The left half of a walking toy's drive housing meets its right half on the mid-plane and carries, in mm rearward and up from a 3 mm crankshaft: fixed 2 mm axles, ending 15 out, at (12.56, −3.36), (23.88, −5.36) and (−7, 14); leg pivots at (0, −14) and (79, −5), with leg plates 17.4 to 19.6 out; and an 11 mm crank, 12.95 to 17.25 out. A motor 20.4 wide, 15.4 high and 25.1 long starts at (39.7, −5.4), an upright 2.5 mm tail staff stands at 89, its 1.2 mm rod, which runs 2.1 each way fore and aft, enters at (79, −15), a bellows presses on a fixed face at (9, 51.5), body shells fasten at (38, 0.5) and (66, 0.5), and a battery box, with screws 9.4 out at 0 and 77, closes the underside at −32.8, with a cloth hem 0.6 thick clamped between, and, from 13 to 70.5 rearward, up to −17.8. A neck lever on the third axle rises through the roof, its 4.6 mm return spring bears at (9, 22), and the head lands 25.5 up, 6 to 10 out. Inside, a crank on the tail staff stands from −20.6 to −16, the motor's plug, with a flange of 5.8 x 4.5 mm, is held with its top at (4.25, −20.1), and the switch board's top lies at −28.1. Fibres must stay out, a rear paw 46.6 below its pivot can be pushed sideways with 30 N, and 200,000 are needed a year.

Gears and motor are laid in from the side, so this half is an open tray. It is injection moulded in ABS with 1 mm walls and 0.7° of draft, and its bores are cored, so the bearings need no machining.

The rear pivot is a post 7.4 mm thick. The push makes 30 x 46.6 = 1,400 N mm, which over 39.6 mm³ gives 35 MPa, close to what ABS bears. A plain 4.4 mm pin with the same screw hole would see 172 MPa. A rib ties the post to the nearest screw.

A ring of 11.2 mm bore round the crank takes a push on the leg, since the shaft's own bearing is only 1.8 mm long. The blind axle bores are 2.06 mm, with tapered guides that find the axles as the halves close. Ribs hold the motor by its flats, and a window of 12 x 13.5 mm lets its heat out; the body shell outside it, and outside the tail rod's slot of 6.4 x 2.3 mm, has to keep the fibres off. That shell is open over the roof, where the neck lever needs a gap of 9.2 x 12.5 mm across both halves, so a liner under the head's stuffing has to keep them out there. The bellows' face is a hollow mast with 1.3 mm walls front and rear.

The model, in CadQuery:

```python
"""Left gearbox half of a toy dog.

x is the dog's left, from the mid-plane; y runs to its tail; z is up from the floor. The crankshaft, from which the brief measures, lies at y = 0, z = 55.
Points are (y, z) unless they say otherwise.
"""

import math
import cadquery as cq

WALL = 1
DRAFT, PIN_DRAFT = 0.7, 0.55
PLAY, RUN, LEAD_IN = 0.15, 0.08, 0.5  # end play of what turns; play of a bore on its steel shaft; chamfer of a bore's mouth
PILOT = 1.8
BOSS = 5.8
SPIGOT, SPIGOT_L = 3.8, 1.2
MODULE = 0.5
PINION_TEETH = 10
MIDDLE_TEETH = 36
SHIFT_TEETH = 42
CRANK = (0, 55)
MIDDLE_WAY, CROWN_WAY = -15, -10  # slope of the line from one axle to the next
AXLE_L = 30
AXLE_GRIP = 2.8
AXLE_SEATS = (1.98, 2.06)
MOTOR_D, MOTOR_FLATS, MOTOR_L = 20.4, 15.4, 25.1
MOTOR_BOSS = 6.15
MOTOR_SET_BACK = 15.8
SHAFT_D = 3
BOX_IN, BOX_BEARING_X = 11, 12.8
GEARBOX = [(-7, 20), (82, 20), (95, 33), (95, 58), (93, 60), (27, 60), (19, 68), (2, 68), (-3, 73), (-11, 73), (-14, 70), (-14, 44)]
GEARBOX_SCREWS = [(-5.2, 35.5), (14, 64.5), (83.5, 56.5)]
SHELL_SCREWS, SHELL_BOSS_X = [(38, 55.5), (66, 55.5)], 19
MAST_Y, MAST_TOP, MAST_X, MAST_WALL, SHOULDER = (9, 15), 112.5, 5, 1.3, (10, 80.5)  # x and z of the shoulders on which the head lands
AXLE_BOSS, CRANK_BOSS, SHELL_BOSS, DECK_BOSS = 4.6, 7, 5, (4.8, 7)  # diameters; width and height
CRADLES, WIRE_WAY = (42, 59), (2, 1.1, 3.1)  # y of the motor's cradles; half width of the eyes for its leads, and their heights over the bay
MOTOR_WINDOW = (45, 57, 42.5, 56)  # lets the motor's heat out: from and to in y, then in z
MOTOR_PLAY, POST_RIB, SHELF = 0.25, (1.4, 4.5), 1.3  # at each end of the can; thickness and height of the pivots' ribs; thickness of the tail's shelves
PIN_D = 4.4
PIN_SHOULDER = 6.6
CRANK_D = 11
CRANK_WALL = 1.2
CRANK_RING_PLAY = 0.2
HIP_POST = 7.4
FRONT_PIVOT = (0, 41)
REAR_PIVOT = (79, 50)
ROD_ARM = 10
LEG_X = 17.4
LEG_PLATE = 2.2
TAIL_Y = 89
STAFF_D = 2.5
STAFF_FOOT_Z = 35.5
BLADE_L = 3.6
BLADE_FLARE = 3
TAIL_CRANK_Z = (34.4, 39)
TAIL_JOURNAL_Z = 32.5
NECK = (-7, 69)
LEVER_HUB = 6.5
LEVER_HUB_D = 5.4
LEVER_RIB = (2.8, 4)
RETURN_Z, RETURN_CRADLE, RETURN_SPRING = 77, 1.5, dict(wire=0.4, outer=4.6, active_coils=7, free_length=14.5)
DECK_Z = 21.2
DECK_T = 1
BAY_Y = (14, 69.5)
BAY_H = 15
DECK_SCREW_X = 9.4
DECK_SCREW_Y = (0, 77)
SWITCH = (8.5, 3.7, 3.5)
BOARD = (13.6, 13, 1.2)
SOCKET = (5.9, 4.5, 6)
SOCKET_Y = 4.25
PLUG = (4.7, 3.3, 6.8)
PLUG_FLANGE = (5.8, 4.5, 0.9)
PLUG_TOP = 8
HEM = 0.6


def polar(centre, r, angle):
    return centre[0] + r * math.cos(math.radians(angle)), centre[1] + r * math.sin(math.radians(angle))


def bearing(a, b):
    return math.degrees(math.atan2(b[1] - a[1], b[0] - a[0]))


BOX_OUT = BOX_IN + WALL
MIDDLE = polar(CRANK, MODULE * (PINION_TEETH + SHIFT_TEETH) / 2, MIDDLE_WAY)
CROWN = polar(MIDDLE, MODULE * (PINION_TEETH + MIDDLE_TEETH) / 2, CROWN_WAY)
MOTOR_Y, MOTOR_Z = CROWN[0] + MOTOR_SET_BACK, CROWN[1]
DECK_TOP, BAY_TOP = DECK_Z + DECK_T, DECK_Z + BAY_H + DECK_T
BOARD_Z = DECK_TOP + SWITCH[2]
PAD_Z = BOARD_Z + BOARD[2]
PIVOT_END_X = LEG_X + LEG_PLATE + 0.25
ROD_Z = REAR_PIVOT[1] - ROD_ARM
STAFF_ROUND_Z = STAFF_FOOT_Z + BLADE_L + BLADE_FLARE


def across(x, at=(0, 0), way=1):
    """A place on an axis across the dog: its z points to the left (way 1) or the right (way -1)."""
    return cq.Location(cq.Plane(origin=(x, *at), xDir=(0, 1, 0), normal=(way, 0, 0)))


def peg(at, d, x0, x1, draft=DRAFT):
    """A boss or hole, d across at x0, that narrows toward x1."""
    place, length = across(x0, at, way=math.copysign(1, x1 - x0)), abs(x1 - x0)
    if not draft:
        solid = cq.Solid.makeCylinder(d / 2, length)
    else:
        solid = cq.Solid.makeCone(d / 2, d / 2 - length * math.tan(math.radians(draft)), length)
    return cq.Workplane(obj=solid.moved(place))


def prism(corners, x0, x1, draft=DRAFT, inset=0):
    """A wall or room with these corners (counter-clockwise) at x0, that narrows toward x1."""
    def outline(x, by):
        points = []
        for a, b, c in zip(corners[-1:] + corners[:-1], corners, corners[1:] + corners[:1]):
            m, n = (cq.Vector(0, p[1] - q[1], q[0] - p[0]).normalized() for p, q in ((a, b), (b, c)))
            points.append(cq.Vector(x, *b) + (m + n) * (by / (1 + m.dot(n))))
        return cq.Wire.makePolygon(points, close=True)
    return cq.Workplane(obj=cq.Solid.makeLoft([outline(x0, inset), outline(x1, inset + abs(x1 - x0) * math.tan(math.radians(draft)))], True))


def rib(y0, y1, z0, z1, x0, x1, draft=DRAFT):
    return prism([(y0, z0), (y1, z0), (y1, z1), (y0, z1)], x0, x1, draft)


def screw_hole(at, d, x0, x1):
    return peg(at, d, x0, x1, PIN_DRAFT)


def mouth(at, d, x, way, lead_in=LEAD_IN):
    """The lead-in of a bore that begins at x and runs to the left (way 1) or the right (way -1)."""
    return cq.Workplane(obj=cq.Solid.makeCone(d / 2 + lead_in, d / 2 - 0.1, lead_in + 0.1).moved(across(x, at, way=way)))


def rod(start, way, d, length):
    return cq.Workplane(obj=cq.Solid.makeCylinder(d / 2, length, cq.Vector(*start), cq.Vector(*way)))


def gearbox_notches():
    """What passes through the roof between the halves: the neck lever and the tail staff."""
    return [rib(NECK[0] - 6, NECK[0] + 6.5, NECK[1] - 2, NECK[1] + 6, 0, LEVER_RIB[1] + 0.6), rod((0, TAIL_Y, TAIL_JOURNAL_Z - 1), (0, 0, 1), STAFF_D + 0.2, 31)]


def plug_holder(wall_x):
    """Grips the motor's plug by its flange, with 0.15 of float, so that the socket finds it as the battery box goes in."""
    top, (reach, depth, flange) = PAD_Z + PLUG_TOP, (PLUG_FLANGE[0] / 2 + PLAY, PLUG_FLANGE[1] / 2 + PLAY, PLUG_FLANGE[2])
    return (
        rib(SOCKET_Y - depth - WALL - 0.1, SOCKET_Y + depth + WALL + 0.1, PAD_Z + SOCKET[2] - 0.05, top + WALL + 0.25, wall_x, 0, PIN_DRAFT)
        .cut(rib(SOCKET_Y - depth, SOCKET_Y + depth, top - flange - 0.05, top + 0.05, 0, reach, 0))
        .cut(rib(SOCKET_Y - PLUG[1] / 2 - PLAY, SOCKET_Y + PLUG[1] / 2 + PLAY, PAD_Z, top + 3, 0, PLUG[0] / 2 + PLAY, 0))
    )


def gearbox_half():
    """A tray that is open toward the other half, and below, where the battery box closes it."""
    wall_x, roof_z = BOX_IN + 0.1, GEARBOX[4][1] - WALL / 2
    lean = BOX_IN * math.tan(math.radians(DRAFT))
    half = prism(GEARBOX, 0, BOX_OUT).cut(prism(GEARBOX, 0, BOX_IN, inset=WALL))
    for y in (MOTOR_Y - WALL - MOTOR_PLAY, *CRADLES, MOTOR_Y + MOTOR_L + MOTOR_PLAY):  # front stop, cradles and rear stop of the motor
        half = half.union(rib(y - 0.15, y + WALL + 0.15, BAY_TOP - 1, roof_z, wall_x, 0))
    can = rod((0, MOTOR_Y, MOTOR_Z), (0, 1, 0), MOTOR_D + 0.1, MOTOR_L)
    half = (
        half
        .cut(can.intersect(rib(MOTOR_Y - 1, MOTOR_Y + MOTOR_L + 1, MOTOR_Z - MOTOR_FLATS / 2 - 0.1, MOTOR_Z + MOTOR_FLATS / 2 + 0.1, 0, BOX_IN)))
        .cut(rod((0, MOTOR_Y, MOTOR_Z), (0, -1, 0), MOTOR_BOSS + 0.1, 2))
        .cut(rib(MOTOR_Y + MOTOR_L - 1, MOTOR_Y + MOTOR_L + 3, MOTOR_Z - 4, MOTOR_Z + 4, 0, BOX_IN))
        .union(rib(CROWN[0] - 0.7, CROWN[0] + 0.7, BAY_TOP - 1, BAY_TOP + WIRE_WAY[2] + 1.4, wall_x, 0))  # keeps the leads down, under the gears
        .cut(rib(CROWN[0] - 2, MOTOR_Y + MOTOR_L + 3, BAY_TOP + WIRE_WAY[1], BAY_TOP + WIRE_WAY[2], 0, WIRE_WAY[0]))
    )
    for z in (TAIL_CRANK_Z[0] - SHELF, STAFF_ROUND_Z):  # shelves that shut in the tail's crank and the blade of its staff
        half = half.union(rib(TAIL_Y - 4, GEARBOX[2][0] - WALL / 2, z - 0.05, z + SHELF - 0.05, wall_x, 0))
    for y in DECK_SCREW_Y:
        half = half.union(rib(y - DECK_BOSS[0] / 2, y + DECK_BOSS[0] / 2, DECK_TOP - 1, DECK_TOP + DECK_BOSS[1], wall_x, DECK_SCREW_X - DECK_BOSS[0] / 2))
    half = (
        half
        .union(rib(-1, 1, BOARD_Z + BOARD[2] + 0.05, DECK_TOP + DECK_BOSS[1] - 0.3, DECK_SCREW_X - 2, BOARD[0] / 2 - 1.5))  # holds the switch board down
        .union(plug_holder(wall_x))
        .cut(rib(-20, 100, 10, DECK_TOP + HEM + lean / 2, 0, BOX_OUT))
        .cut(rib(BAY_Y[0] - 1.6, BAY_Y[1] + 1.6, 10, BAY_TOP + lean, 0, BOX_OUT))
    )
    for y in DECK_SCREW_Y:
        half = half.cut(rod((DECK_SCREW_X, y, DECK_Z), (0, 0, 1), PILOT, DECK_BOSS[1] + 0.2))

    half = half.union(peg(NECK, LEVER_HUB_D, wall_x, LEVER_HUB + 0.1))
    half = half.union(rib(NECK[0] - LEVER_HUB_D / 2 + 0.2, NECK[0] + LEVER_HUB_D / 2 - 0.2, NECK[1], GEARBOX[8][1] - WALL / 2, wall_x, LEVER_HUB + 0.1))  # ties that boss to the roof
    for at in GEARBOX_SCREWS:
        half = half.union(peg(at, BOSS + 0.2, wall_x, 0))
    way = bearing(REAR_PIVOT, GEARBOX_SCREWS[2])  # a rib behind the rear post ties it to the nearest screw
    ends = (polar(REAR_PIVOT, -HIP_POST, way), polar(GEARBOX_SCREWS[2], -BOSS / 3, way))
    half = half.union(prism([polar(ends[k], POST_RIB[0] / 2, way + turn) for k, turn in ((0, -90), (1, -90), (1, 90), (0, 90))], wall_x, 1))
    for at in (MIDDLE, CROWN, NECK):
        half = half.union(peg(at, AXLE_BOSS, BOX_OUT, AXLE_L / 2 + 0.2 + WALL))
    half = (
        half
        .union(peg(CRANK, CRANK_BOSS, BOX_OUT, BOX_BEARING_X))
        .cut(peg(CRANK, SHAFT_D + RUN, 0, BOX_BEARING_X, 0))
        .cut(mouth(CRANK, SHAFT_D + RUN, BOX_IN, 1, 0.3))
    )
    ring_d = CRANK_D + CRANK_RING_PLAY
    ring = (
        peg(CRANK, ring_d + 2 * CRANK_WALL + 0.1, BOX_OUT, LEG_X - 0.2)
        .cut(peg(CRANK, ring_d, LEG_X - PLAY, BOX_OUT))
        .cut(mouth(CRANK, ring_d, LEG_X - 0.2, -1, 0.2))
    )
    half = half.union(ring)
    half = half.union(rib(FRONT_PIVOT[0] - POST_RIB[0] / 2, FRONT_PIVOT[0] + POST_RIB[0] / 2, DECK_TOP + 2, CRANK[1] - ring_d / 2 - 0.5, BOX_OUT, BOX_OUT + POST_RIB[1]))
    for at, shoulder in ((FRONT_PIVOT, PIN_SHOULDER), (REAR_PIVOT, HIP_POST)):
        half = (
            half
            .union(peg(at, shoulder, BOX_OUT, LEG_X - PLAY))
            .union(peg(at, PIN_D, LEG_X - PLAY, PIVOT_END_X, 0))
            .cut(screw_hole(at, PILOT, PIVOT_END_X, BOX_OUT))
        )
    for at in SHELL_SCREWS:
        half = half.union(peg(at, SHELL_BOSS, BOX_OUT, SHELL_BOSS_X)).cut(screw_hole(at, PILOT, SHELL_BOSS_X, BOX_OUT))
    half = half.edges(">X").filter(lambda e: e.radius() > PILOT).chamfer(0.3)

    foot_z, (shoulder_x, shoulder_z) = GEARBOX[6][1] - WALL / 2, SHOULDER  # the mast, against which the head squeezes the bellows
    flank = [(0, foot_z), (wall_x + WALL / 2, foot_z), (wall_x + WALL / 2, foot_z + 1), (shoulder_x, shoulder_z), (MAST_X, shoulder_z + 0.05), (MAST_X, MAST_TOP), (0, MAST_TOP)]
    mast = cq.Workplane("XZ").polyline(flank).close().extrude(-2 * MAST_Y[1])
    half = half.union(rib(*MAST_Y, foot_z, MAST_TOP, 0, BOX_OUT).intersect(mast))
    for z0, z1 in ((foot_z + 1.5, shoulder_z - 2), (shoulder_z + 0.2, MAST_TOP - MAST_WALL)):
        half = half.cut(rib(MAST_Y[0] + MAST_WALL, MAST_Y[1] - MAST_WALL, z0, z1, BOX_OUT, WALL))
    reach = RETURN_SPRING["outer"] / 2 + 0.15  # half a cradle for the end of the return spring
    cradle = rib(MAST_Y[0] - RETURN_CRADLE, MAST_Y[0] + 0.2, RETURN_Z - reach - WALL, RETURN_Z + reach + WALL, 0, reach + WALL)
    half = half.union(cradle.cut(rod((0, MAST_Y[0], RETURN_Z), (0, -1, 0), 2 * reach, 2 * RETURN_CRADLE)))
    for notch in gearbox_notches():
        half = half.cut(notch)
    return half.cut(rib(*MOTOR_WINDOW, BOX_IN - 1, BOX_OUT))


def axle_seats(d):
    """Blind bores for the three axles: a lead-in, a drafted guide, and a straight seat."""
    starts, end = ((MIDDLE, BOX_IN), (CROWN, BOX_IN), (NECK, LEVER_HUB + 0.1)), AXLE_L / 2 + 0.1
    seats = [peg(at, d, end - AXLE_GRIP, x, draft) for at, _ in starts for x, draft in ((end, 0), (0, -DRAFT))]
    return seats + [mouth(at, d, x, 1) for at, x in starts]


half = gearbox_half()
for seat in axle_seats(AXLE_SEATS[1]):
    half = half.cut(seat)
for at in GEARBOX_SCREWS:
    half = half.union(peg(at, SPIGOT, 0, -SPIGOT_L, 0)).cut(screw_hole(at, PILOT, -SPIGOT_L, BOX_OUT))
half = half.cut(rib(REAR_PIVOT[0] - 3.2, REAR_PIVOT[0] + 3.2, ROD_Z - 1, ROD_Z + 1.3, BOX_IN, BOX_OUT, 0))  # slot for the tail rod

result = half
```
